Please design the bearing that guides a hydraulic cylinder's rod at the front end.

The rod is hard-chromed, 15.97 mm across, and slides at up to 300 mm/s. The housing is bored 27 mm. Take the shoulder at the bottom of that bore as datum: the housing ends at 14.9 mm and a cover closes it at 15 mm, with a 22 mm hole in the middle open to the oil. The rod seal sits just beyond the shoulder, with its lips toward your part. Oil dragged along by the rod mustn't build up pressure there.

At full stroke the weight on the rod end loads the bearing with 240 N sideways. To reach the seal, a dealer slides the part out by hand. Mineral oil up to 80 °C. 2,000 a year.

A chromed rod in oil runs well on phosphor bronze, turned from bar.

The outside is 26.95 mm, a slip fit in the 27 mm housing, because it must come out by hand. Nothing fastens it: the shoulder and the cover shut it in, and its 14.9 mm length leaves 0.1 mm of end play. The bore is 16 mm, 0.03 mm over the rod.

Between the 0.5 mm chamfers 13.9 mm of length bears. The part can turn in the housing, so its 3 mm groove may come under the load; the side load then gives 240/((16 − 3) × 13.9) = 1.3 MPa.

A groove 3 mm wide and 1 mm deep is broached along the whole bore. Oil that the rod drags to the seal runs back through it. The groove's floor is 9 mm from the axis, inside the cover's 11 mm radius hole, so the cover doesn't block it.

The part in CadQuery (millimetres):

```python
"""Bush 40."""

import cadquery as cq


class BORE_40:
    """What changes with the bore."""
    rod = 16  # f7 over the chrome
    bush = 27  # outside


SLIP = 0.05  # off the outside diameter, for a slip fit in the housing
EDGE = 0.5
END_PLAY = 0.1  # between the housing's shoulder and the cover
BUSH = 15
RETURN_WIDE, RETURN_DEEP = 3, 1  # the bush's groove, which lets the oil that the rod drags to the seal run back


def make_bush(size):
    """A slip fit in the housing, shut in by the cover. x = 0 is the end at the housing's shoulder."""
    return_groove = cq.Workplane("XY").box(
        BUSH, size.rod / 2 + RETURN_DEEP, RETURN_WIDE, centered=(False, False, True)
    )
    return (
        cq.Workplane("YZ")
        .circle((size.bush - SLIP) / 2)
        .circle(size.rod / 2)
        .extrude(BUSH - END_PLAY)
        .edges("%CIRCLE")
        .chamfer(EDGE)
        .cut(return_groove)
    )


result = make_bush(BORE_40)
```
